Underneath each motor nacelle of a foam airplane is an opening to the speed controller. Close it so that the shape stays smooth, the controller is cooled, and one screw gives access.

Datum: the firewall's rear face, on the nacelle's centre line.

- Opening: 38 mm wide, from the firewall to 79 mm aft, with 4 mm corners at the rear. Its walls widen 3° outward from a flat ceiling.
- On the centre line, the nacelle's skin is 8 to 12 mm below that ceiling.
- A threaded M3 post, 5.5 mm across flats, stands 22 mm aft and ends 7 mm below the ceiling.
- The controller is 24 x 46 mm, centred 50 mm aft, its underside 7 mm above the ceiling. Its room leaves the ceiling as a ledge, 3.7 mm wide at the sides and rear.
- Its power leads come from the inboard side through a channel that is open below. Beside the opening, 21 to 39 mm aft, this leaves a gap in the skin, 13 mm across and 18 mm long.
- Air enters through a 22 x 7 mm slot in the firewall, partly filled by three 3.5 mm leads.
- Airspeed 20 m/s; ahead of the nacelle, a propeller of 8 inch pitch turns at up to 9,000 rpm; outdoors.
- 4,000 a year.

At 150 turns a second, the propeller drives air back at up to about 30 m/s, which has a dynamic pressure of 570 Pa. Over 0.003 m² that lifts the cover with 1.7 N, so one screw is enough, provided that it doesn't crush the part. I mould the cover from EPO beads, the outside following the nacelle and the inside flat, with 0.3 mm of play at the opening's walls.

The post passes through a 7 mm hole. A 13 mm recess, whose floor is level with the post's end, takes a 12 mm washer. The screw therefore tightens against metal while the washer holds the foam, and its head stays inside the skin line.

Two slots of 26 x 6 mm lie mostly under the rear half of the controller, so air from the firewall passes along it first. Together they open about 300 mm², more than twice the inlet, so the cover doesn't throttle the flow.

The cover alone would leave the leads' gap beside the opening, which would break the smooth shape and let air out at the controller's front end. The gap is always inboard, so an ear on the cover would take a left and a right version. I therefore ask the designer of the wing's spar cover, which is glued on over the leads' channel and ends at the gap, for a tongue of the same foam that fills the 13 x 18 mm. Its inside lies 3 mm above the opening's ceiling, clear of the leads, its outside is flush with the skin, and its end continues the opening's wall. This cover keeps its straight sides and fits both nacelles.

The part in CadQuery (millimetres):

```python
"""Nacelle cover.

x = 0 is the nacelle's centre line. y runs aft from the airplane's nose, with the firewall's rear face at y = 202.
z runs up from the wing's chord plane, with the opening's ceiling at z = -10.
"""

import math
import cadquery as cq

FOAM_DRAFT = 3
SEAM = 0.3
POCKET_REACH = 40
FIREWALL_Y = 198
FIREWALL = 4
NACELLE = [
    (FIREWALL_Y + FIREWALL, -18, 46, 27, 4, 3), (228, -22, 49, 29, 3.4, 3), (260, -22, 48, 29, 3, 3),
    (295, -20, 42, 27, 2.7, 2.7), (330, -13, 33, 22, 2.4, 2.4), (365, -4, 20, 12, 2, 2),
]
BEAM_Z = 8
NACELLE_COVER, NACELLE_COVER_TOP, NACELLE_COVER_CORNER = (-19, 19, 190, 281), -10, 4
VENT_X, VENT_Y, VENT = (-7, 7), 258, (26, 6)
COVER_POST_Y, COVER_POST_HOLE, COVER_WASHER = 224, 7, (12, 3.2, 1)
SPACER_LENGTH = 25


def pocket(outline, ceiling, corner=0, play=0):
    """A drafted pocket that opens downward; the outline holds at its ceiling."""
    u0, u1, v0, v1 = outline
    more = POCKET_REACH * math.tan(math.radians(FOAM_DRAFT)) + play
    plan = cq.Sketch().rect(u1 - u0 + 2 * more, v1 - v0 + 2 * more).vertices().fillet(corner + more)
    return (
        cq.Workplane("XY", origin=((u0 + u1) / 2, (v0 + v1) / 2, ceiling - POCKET_REACH))
        .placeSketch(plan)
        .extrude(POCKET_REACH, taper=FOAM_DRAFT)
    )


def ring(y, bottom, top, half, above, below, widest=None):
    """A full oval across the airframe."""
    mid = (bottom + top) / 2 if widest is None else widest
    points = []
    for angle in range(210, 570, 15):
        across, up = math.cos(math.radians(angle)), math.sin(math.radians(angle))
        high, power = (top - mid, above) if up > 0 else (mid - bottom, below)
        reach = (abs(across) ** power + abs(up) ** power) ** (-1 / power)
        points.append(cq.Vector(half * reach * across, y, mid + high * reach * up))
    return cq.Wire.assembleEdges([cq.Edge.makeSpline(points, periodic=True, parameters=list(range(25)))])


def nacelle():
    return cq.Workplane(obj=cq.Solid.makeLoft([ring(*row, widest=0) for row in NACELLE]))


def nacelle_vents():
    return (
        cq.Workplane("XY")
        .pushPoints([(x, VENT_Y) for x in VENT_X])
        .slot2D(*VENT, angle=90)
        .extrude(-POCKET_REACH)
    )


post = cq.Workplane("XY", origin=(0, COVER_POST_Y, BEAM_Z - SPACER_LENGTH))

cover = (
    nacelle()
    .intersect(pocket(NACELLE_COVER, NACELLE_COVER_TOP, NACELLE_COVER_CORNER, -SEAM))
    .cut(nacelle_vents())
    .cut(post.circle(COVER_POST_HOLE / 2).extrude(POCKET_REACH, both=True))
    .cut(post.circle(COVER_WASHER[0] / 2 + 0.5).extrude(-POCKET_REACH, combine=False))
)

result = cover
```
